This door closes the left bay of a sideboard and hinges on its left edge; finished, it is 697 mm high and 297 mm wide, including 0.5 mm decor strips on all four edges. Two bought hinge cups, 34.8 mm across and 11.5 mm deep, sit in its inner face 21.5 mm from the hinge edge and 252 mm above and below mid height, each held by two 4 mm screws that enter 11 mm, 24 mm above and below the cup's centre and 27.5 mm from the edge. A handle with two M4 threads 96 mm apart stands upright on the outer face, 32 mm from the free edge and centred 12 mm below mid height, and someone may push there with 250 N while the door is against its stop. Both faces show in use, in dry rooms, and the factory needs 20,000 a year.

The hinge cup decides the thickness. Its 35 mm bore is 12 mm deep, to clear the 11.5 mm cup, and in a 15 mm board that leaves 3 mm behind the visible face. I use MDF faced with the wood decor on both sides.

With the bore centred 21.5 mm in, 4 mm remains between it and the finished edge, strip included. A 250 N push at the handle bends the door with 61 N·m at the cups' line. Averaged over the 627 mm of height that the two bores leave, that is under 3 N/mm². The local hold of the cup screws still needs a test.

The panel is sawn 696 × 296 mm and banded all round. The router then makes every hole from the inner face: cup bores, 2.8 mm pilots 11.5 mm deep, and two 4.5 mm through holes for the handle's screws. Because the handle sits below mid height, the door has a fixed way up.

The model, in FreeCAD:

```python
"""Left hand door, lying on its outer face: x runs from mid height towards the door's top."""

import FreeCAD as App
import Part
from FreeCAD import Vector

WIDTH = 900
HEIGHT = 800
LEG_H = 100
T = 15
DOOR_GAP = 3  # between shut doors
CASE_H = HEIGHT - LEG_H
DOOR_W, DOOR_H = WIDTH / 3 - DOOR_GAP, CASE_H - DOOR_GAP
BORE_DEPTH = 12  # leaves 3 mm of board
PILOT_D = 2.8
CLEAR_D = 4.5
PILOT_DEPTH = 11.5
BAND_T = 0.5
DOOR_CUT = (DOOR_H - 2 * BAND_T, DOOR_W - 2 * BAND_T)
HINGE_Z = [-252, 252]  # from mid height
CUP_D = 35
CUP_RIM = 4
CUP_Y = CUP_RIM + CUP_D / 2  # from the door's edge
CUP_SCREWS = [(-24, 6), (24, 6)]
CUP_BORES = [(z, CUP_Y) for z in HINGE_Z]
CUP_PILOTS = [(z + u, CUP_Y + v) for z in HINGE_Z for u, v in CUP_SCREWS]
HANDLE_PITCH, HANDLE_EDGE = 96, 32
HANDLE_POSTS = [-HANDLE_PITCH / 2, HANDLE_PITCH / 2]
HANDLE_DROP = 12  # the handle sits a little below mid height, so the door has a fixed way up


def sawn(cut):
    """The panel as it leaves the saw, set back by the band on its hinge edge."""
    # bored face on z = 0, finished hinge edge on y = 0
    length, width = cut
    return Part.makeBox(length, width, T, Vector(-length / 2, BAND_T, -T))


def handle_holes(up):
    return [(x - up * HANDLE_DROP, DOOR_W - HANDLE_EDGE) for x in HANDLE_POSTS]


def drills(points, diameter, depth):
    return [
        Part.makeCylinder(diameter / 2, depth, Vector(x, y, 0), Vector(0, 0, -1))
        for x, y in points
    ]


up = 1

result = sawn(DOOR_CUT).cut(
    drills(CUP_BORES, CUP_D, BORE_DEPTH)
    + drills(CUP_PILOTS, PILOT_D, PILOT_DEPTH)
    + drills(handle_holes(up), CLEAR_D, T)
)
Part.show(result)
```
